- Holds the foam of a furred figure's back in shape, at the shoulders.
- Datum: mid-height of two 30 x 30 longerons, on the figure's middle plane. Their outer faces lie 95 to each side, and the hoop is welded there.
- It passes over a 30 mm wide spine tube, whose top is about 420 above the datum, and is welded to it.
- The finished skin lies at least 215 to each side and about 500 above the datum. Keep at least 40 of foam.
- The space inside stays open for a motor drive.
- The spine bears the 500 N of a leaning visitor, but hands can also press on the foam beside it.
- 20 a year.

A cut plate would close the space that the drive needs, so this is an open arch of 6 mm rod, bent in one plane on a former.

From each longeron the rod runs outward, turns up through a 30 mm radius and rises 165 from the middle. Its outside is then at 168, which leaves at least 47 mm of foam and fur at the sides. The upper bends have a 145 mm radius, close to the round of a back, so the foam has no corner to wear on. Between them I keep a 40 mm straight, which gives the 30 mm spine a flat seat for its weld. The rod's middle lies 423 above the datum there.

A hand beside the spine bends the rod directly, so I choose S355 over plain mild steel. How far the rod gives under such a push is to be tested on the first frame.

CAD program (CadQuery, mm):

```python
"""Withers hoop, drawn lying flat: from the brief's datum, x runs across the figure and y runs up. The x in HOOPS, SHOULDER_X and HIP_X runs along the figure instead, toward the tail; TRUSS_Z and SPINE_Z are heights above the floor."""

import math
import cadquery as cq

PLATE = 5
TRUSS_BOX = (30, 30, 1.5)
CROSS_BOX = (50, 30, 2)
ROD = 6  # hoops, ribs and slats
TRUSS_Z, TRUSS_Y = 560, 80
SHOULDER_X = -360
HIP_X = 430
SPINE_Z = (980, 830)  # at chest and rump
HOOPS = [(-300, 165), (-210, 165), (-120, 160), (120, 160), (220, 145), (320, 148)]  # x, half width
HOOP_FOOT, HOOP_CROWN = 30, 20  # lower bend radius; half of the straight on top

CHEST_X = SHOULDER_X - CROSS_BOX[0] / 2 - PLATE
RUMP_X = HIP_X - PLATE / 2


def spine_z(x, above):
    """Height at x of a line that runs so far above the spine's middle."""
    run = RUMP_X - CHEST_X - PLATE
    rise = SPINE_Z[1] - SPINE_Z[0]
    return SPINE_Z[0] + rise * (x - CHEST_X - PLATE) / run + above * math.hypot(run, rise) / run


def hoop_top(x):
    return spine_z(x, TRUSS_BOX[1] / 2 + ROD / 2)


def hoop(number):
    """A hoop runs from one longeron over the spine to the other."""
    (x, half), start = HOOPS[number], TRUSS_Y + TRUSS_BOX[0] / 2
    top = round(hoop_top(x) - TRUSS_Z, 2)
    shoulder = top - (half - HOOP_CROWN)
    path = (
        cq.Workplane("XY")
        .moveTo(-start, 0)
        .lineTo(-half + HOOP_FOOT, 0)
        .tangentArcPoint((-half, HOOP_FOOT), relative=False)
        .lineTo(-half, shoulder)
        .tangentArcPoint((-HOOP_CROWN, top), relative=False)
        .lineTo(HOOP_CROWN, top)
        .tangentArcPoint((half, shoulder), relative=False)
        .lineTo(half, HOOP_FOOT)
        .tangentArcPoint((half - HOOP_FOOT, 0), relative=False)
        .lineTo(start, 0)
    )
    return cq.Workplane("ZY", origin=(-start, 0, 0)).circle(ROD / 2).sweep(path)


result = hoop(0)
```
